A clamp's adjusting screw, M10 × 1.5, needs a thread in a handle made of 2 mm steel sheet. Design the insert that provides it. The sheet will be closed round your part to make the handle's tail.

Datum: the centre of the link's foot at its rearmost, on the screw's axis, positive toward the tail. The screw's thread begins at 6.7 mm there, and at least 10 mm should be engaged. With the screw fully in, its full thread ends at 17.1 mm, so stay ahead of that. The foot's guide needs the space up to 1 mm, and the sheet then needs a few millimetres to neck down.

Thrust is 2.9 kN toward the tail. The screw's knob is 17.5 mm across, and the tail should not be wider. The handle is case-hardened after joining. 12,000 a year.

Two millimetres of sheet gives little more than one turn of thread, so the bush supplies the length. It runs from 5.5 to 17 mm, 11.5 mm in all, and 10.3 mm of screw is engaged at the worst setting.

Outside it is 11.6 mm, a plain cylinder with its outer corners just broken. With the sheet round it the tail is 15.6 mm, inside the knob's width. That leaves only 0.8 mm of wall outside the thread, but the brazed sheet backs it all round.

The braze covers π × 11.6 × 11.5 = 419 mm², so 2.9 kN shears it at 7 MPa. No collar is needed.

C45, cold extruded from a slug and pierced, is cheap in this number. The thread is tapped after brazing, so that heat and braze metal cannot spoil it, and hardens with the handle.

The part in CadQuery (millimetres):

```python
"""Tail bush, along Z toward the tail's end.

Z = 0 is its front face, 5.5 mm behind the brief's datum.
TAIL and TAIL_END are measured along the screw's axis from the clamp's main pivot.
"""

import cadquery as cq

BUSH_D = 11.6
TAIL = 131
TAIL_END = 142.5
BUSH_L = TAIL_END - TAIL  # flush with the tail's end
THREAD = 10

result = (
    cq.Workplane("XY")
    .circle(BUSH_D / 2)
    .circle(THREAD / 2)
    .extrude(BUSH_L)
    .edges(cq.selectors.RadiusNthSelector(-1))
    .fillet(0.2)
)
```
